In a breaker's snap mechanism, pairs of links join 3 mm steel pins 18 mm apart: one pin must be gripped firmly, the other must turn freely. Measured from the turning pin, the link's edge lands on 3 mm stop pins whose axes lie 7 and 18 mm along and 5.5 mm to one side, and neighbouring parts leave 2.4 mm for its thickness. Allow 100 N along each link, which includes the shock of snapping; the pins are greased, the air is dry, and 12,000 links a year are wanted.

At 12,000 a year a small flat link earns a stamping die. The steel is DC01, 2 mm thick, which leaves 0.4 mm of side play, and zinc protects it.

The stop pins settle the width: 5.5 mm less the pin's radius of 1.5 puts the edge 4 mm from the centre line, so the link is 8 mm wide, with round ends. Both edges are alike, so it can't be fitted the wrong way over.

Punched holes are too rough for these fits, so both are reamed. One is 2.97 mm and grips its pin; the other is 3.1 mm and turns. At the turning hole (8 - 3.1) x 2 = 9.8 mm² remains, so 100 N gives about 10 MPa. The link is sized by its pins and stops, not by its strength.

CAD program (FreeCAD, mm):

```python
"""Toggle link. Its origin is on the gripped pin; the turning pin, from which the brief measures, is at x = LINK_L."""

import FreeCAD as App
import Part
from FreeCAD import Vector

TIGHT = 0.03
PIN_D = 3
PIN_HOLE = 3.1
LINK_L = 18
LINK_W = 8
LINK_T = 2

r = LINK_W / 2
z = -LINK_T / 2

outline = Part.Wire([
    Part.LineSegment(Vector(0, -r, z), Vector(LINK_L, -r, z)).toShape(),
    Part.Arc(Vector(LINK_L, -r, z), Vector(LINK_L + r, 0, z), Vector(LINK_L, r, z)).toShape(),
    Part.LineSegment(Vector(LINK_L, r, z), Vector(0, r, z)).toShape(),
    Part.Arc(Vector(0, r, z), Vector(-r, 0, z), Vector(0, -r, z)).toShape(),
])
link = Part.Face(outline).extrude(Vector(0, 0, LINK_T))
link = link.cut(Part.makeCylinder((PIN_D - TIGHT) / 2, LINK_T, Vector(0, 0, z)))
link = link.cut(Part.makeCylinder(PIN_HOLE / 2, LINK_T, Vector(LINK_L, 0, z)))

result = link
Part.show(result)
```
